A robot's side brush hangs under a flat gear case. Your part takes the last reduction and turns the brush at 140 rpm. Datum: brush axis, case underside at z 0, up positive.

- Driving pinion: acetal, 12 teeth, module 0.5, 20°, shift +0.3, 14 mm away, z 2.2 to 5.6. The ratio is 44:12.
- Above that pinion its own gear, 18.7 mm across, fills z 5.6 to 8.3.
- Lower bearing: a hole 7.2 mm wide at z 2, narrowing slightly down to z -4.
- Upper bearing: a 3 mm peg that hangs from the cover, z 11.6 to 7.1. Round it the cover has a groove, radius 2.2 to 4.2, 0.6 deep.
- Brush: sits against a shoulder at z -6, is turned by a square socket 5 mm deep, and is held by a 2.2 mm screw from below that enters 6 mm.

Peak torque is 0.12 N m, when the brush jams. Hair and dust surround the lower end. Make 400,000 a year.

Gear, shaft and drive square are one injection moulding, so there is no joint to slip when the brush jams. PA6 suits the acetal pinion.

The 44 teeth have a shift of -0.3 and a face of 3 mm. At the peak they take 0.12 N m / 11 mm = 11 N.

Below them a 7 mm shaft runs in the case. Above, the part is a hollow journal with a 3.2 mm bore that turns on the cover's peg. It is 8.4 mm across, because the neighbouring gear passes 4.65 mm from the axis; 0.45 mm stays free. The bore runs on down, which also keeps the walls even for moulding.

The brush sits on a 4.6 mm square. Torsion there is about 6.5 MPa at its narrow end. A 1.75 mm pilot takes the screw.

The gate is on the journal's top end, where the cover's groove leaves room for its stub.

The model, in CadQuery:

```python
"""Brush spindle. The last gear, in one piece with its shaft and the square that drives the brush."""

import math
import cadquery as cq


def polar(r, angle):
    return r * math.cos(math.radians(angle)), r * math.sin(math.radians(angle))


DRAFT = 1
RIB_DRAFT = 0.6
SMALL_PILOT = 1.75
SHIFT = 0.3
BACKLASH = 0.1
BRUSH_STAGES = ((0.5, 36), (0.5, 36), (0.5, 44))  # 33 to 1
BRUSH_GEARS = ((8.7, 11.4), (5.6, 8.3), (2.2, 5.2))
BOX_SPLIT = 11.6
SPINDLE_D = 7
SPINDLE_SQUARE = 4.6
SPINDLE_ENDS = (-6, -11)
SPINDLE_TOP_D = 8.4


def teeth(plane, module, count, shift):
    """Involute spur teeth, 20 degrees; a gap lies on +x."""
    involute = lambda a: math.tan(a) - a
    pitch, pressure = module * count / 2, math.radians(20)
    base, root, tip = pitch * math.cos(pressure), pitch + module * (shift - 1.25), pitch + module * (shift + 1)
    thick = module * (math.pi / 2 + 2 * shift * math.tan(pressure)) - BACKLASH / 2
    half = lambda r: math.degrees(thick / 2 / pitch + involute(pressure) - involute(math.acos(min(base / r, 1))))
    step = 360 / count
    middle = 0.6 * base + 0.4 * tip
    outline = plane.moveTo(*polar(root, step / 2 - half(base)))
    for a in (step * (k + 0.5) for k in range(count)):
        outline = (
            outline.lineTo(*polar(base, a - half(base)))
            .threePointArc(polar(middle, a - half(middle)), polar(tip, a - half(tip)))
            .threePointArc(polar(tip, a), polar(tip, a + half(tip)))
            .threePointArc(polar(middle, a + half(middle)), polar(base, a + half(base)))
            .lineTo(*polar(root, a + half(base)))
            .threePointArc(polar(root, a + step / 2), polar(root, a + step - half(base)))
        )
    return outline.close()


(low, high), (shoulder, end) = BRUSH_GEARS[2], SPINDLE_ENDS

gear = teeth(cq.Workplane("XY", origin=(0, 0, low)), *BRUSH_STAGES[2], -SHIFT).extrude(high - low)

shaft = (
    cq.Workplane("XY", origin=(0, 0, low))
    .workplane(invert=True)
    .circle(SPINDLE_D / 2)
    .extrude(low - shoulder, taper=RIB_DRAFT)
)

square = (
    cq.Workplane("XY", origin=(0, 0, shoulder))
    .workplane(invert=True)
    .placeSketch(cq.Sketch().rect(SPINDLE_SQUARE, SPINDLE_SQUARE).vertices().fillet(0.5))
    .extrude(shoulder - end, taper=RIB_DRAFT)
)

top = (
    cq.Workplane("XY", origin=(0, 0, high))
    .circle(SPINDLE_TOP_D / 2)
    .extrude(BOX_SPLIT - 0.2 - high, taper=DRAFT)
)

# The upper bore is 3.2 across at 3 below the split
bore = (
    cq.Workplane("XY", origin=(0, 0, BOX_SPLIT))
    .workplane(invert=True)
    .circle(3.2 / 2 + 3 * math.tan(math.radians(RIB_DRAFT)))
    .extrude(BOX_SPLIT - (shoulder + 2), taper=RIB_DRAFT)
)

pilot = cq.Workplane("XY", origin=(0, 0, end)).circle(SMALL_PILOT / 2).extrude(shoulder + 2 - end)

result = gear.union(shaft).union(square).union(top).cut(bore).cut(pilot)
```
